A transformer limb is a loose stack of thin steel sheets until something binds it. Design that binding: four per limb, three limbs, 4,800 a year.

The limb's section is stepped. Centred on its axis, the sheets are 140 mm wide over a depth of 92, 130 over 120, 110 over 146, 90 over 160 and 60 over 172 mm. The binding goes on while the stack is pressed, and has to keep it pressed.

Afterwards a finished coil is lowered over the limb. Its opening is 148 x 180 mm with corners of 54 mm radius, and it must not catch.

The limb carries alternating flux that induces 7.2 V in any closed turn round it. The binding stays in mineral oil at up to 100 °C and first goes through the drying oven with the core.

Any metal strap that closed round the limb would be a shorted turn with 7.2 V driving it. The band is therefore resin-bonded glass tape, wound round the pressed stack; the resin cures in the drying oven that the core goes through anyway.

Drawn taut, the tape does not follow the steps. It runs straight from corner to corner, and touches both corners of all five packets on each side, so every packet is held.

Thickness matters most, because the coil has to pass. At 0.5 mm the band leaves about 2.5 mm to the coil's rounded corners and 3.5 mm at its flat sides. A width of 25 mm spreads the pull over the sheets' edges.

The part in OpenSCAD (millimetres):

```openscad
// Limb band. It spans the steps from corner to corner.

$fn = 96;

PACKETS = [[140, 92], [130, 120], [110, 146], [90, 160], [60, 172]];  // strip width, depth of the stack over it
BAND_W = 25;
BAND_T = 0.5;

quarter = [for (p = PACKETS) p / 2];
half = concat(quarter, [for (i = [len(quarter) - 1 : -1 : 0]) [-quarter[i][0], quarter[i][1]]]);

module limb() {
    polygon(concat(half, [for (p = half) -p]));
}

linear_extrude(height = BAND_W, center = true)
    difference() {
        offset(delta = BAND_T) limb();
        limb();
    }
```
